Along each side of the robot's skirt runs a rubber safety edge that must slide in from one end and be replaceable. Please design what holds it to the skin.

Datum: the skin's face, at the middle of the edge's length and height.

- M4 threads behind the skin at 0, ±230 and ±460 mm. Button heads: 7.6 across, 2.2 high.
- The rubber has a T-shaped foot, 13 mm wide, lying 4.2 to 8 mm off the skin, on a neck 7 mm wide. Two skirts, 17.5 mm apart, reach back to the skin from 10 mm out.
- A signal lead passes at -484 mm in a rubber bush, 6.3 mm across.
- The edge ends at ±498 mm, with a 2 mm cap at each end.

The rubber weighs half a kilo. Knocks press it toward the skin. Floor dust and damp mopping; 300 a year.

A constant section with a few holes suits a sawn aluminium C profile, 6063-T6, left bare: it doesn't rust under the rubber.

The section is 17 mm wide and 10 deep, with 1.5 mm walls and an 8 mm mouth. The mouth is the tightest choice. It must let the 7.6 mm screw heads in, yet hold the 13 mm foot, and at 8 mm each lip still covers 2.5 mm of rubber.

The foot has 0.5 mm of play inside, also over the screw heads, whose tops lie at 3.7 mm. Outside, the skirts clear the rail by 0.25 mm a side and hide it.

It is sawn to 992 mm, so that both caps fit within the edge's length. Five 4.5 mm holes take the screws. A 6 mm hole at -484 mm grips the lead's bush.

The model, in FreeCAD:

```python
"""Side rail."""

import FreeCAD as App
import Part
from FreeCAD import Vector
import math

BUMPER_SIDE_L = 996
CLEAR = {3: 3.4, 4: 4.5, 5: 5.5, 6: 6.6, 8: 9, 10: 11, 12: 13.5}
RAIL, RAIL_WALL, RAIL_MOUTH, CAP_T = (17, 10), 1.5, 8, 2
RAIL_SCREWS = (-460, -230, 0, 230, 460)
RAIL_CABLE, RAIL_CABLE_D = -484, 6  # the lead leaves at the end of its edge


def outline(corners):
    """A flat outline in the YZ plane through square (y, z) or (y, z, radius) corners."""
    points = [Vector(0, c[0], c[1]) for c in corners]
    edges, ends = [], []
    for i, corner in enumerate(corners):
        p = points[i]
        if len(corner) == 3:
            radius = corner[2]
            back = (points[i - 1] - p).normalize()
            ahead = (points[(i + 1) % len(points)] - p).normalize()
            start, end = p + back * radius, p + ahead * radius
            middle = p + (back + ahead) * (radius * (1 - math.sqrt(0.5)))
            arc = Part.Arc(start, middle, end).toShape()
        else:
            start, end, arc = p, p, None
        ends.append((start, end, arc))
    for i, (start, end, arc) in enumerate(ends):
        if arc:
            edges.append(arc)
        edges.append(Part.LineSegment(end, ends[(i + 1) % len(ends)][0]).toShape())
    return Part.Face(Part.Wire(edges))


def symmetric(upper_half):
    return upper_half + [(c[0], -c[1], *c[2:]) for c in upper_half[::-1]]


def rail_section():
    half, deep, t = RAIL[0] / 2, RAIL[1], RAIL_WALL
    return outline(symmetric([(t, half - t), (deep - t, half - t), (deep - t, RAIL_MOUTH / 2, 0.4), (deep, RAIL_MOUTH / 2, 0.4), (deep, half, 0.6), (0, half, 0.6)]))


def wall_hole(x, diameter):
    return Part.makeCylinder(diameter / 2, RAIL_WALL, Vector(x, 0, 0), Vector(0, 1, 0))


def make_side_rail():
    length = BUMPER_SIDE_L - 2 * CAP_T
    rail = rail_section().translated(Vector(-length / 2, 0, 0)).extrude(Vector(length, 0, 0))
    holes = [wall_hole(x, CLEAR[4]) for x in RAIL_SCREWS]
    holes.append(wall_hole(RAIL_CABLE, RAIL_CABLE_D))
    return rail.cut(holes)


result = make_side_rail()
Part.show(result)
```
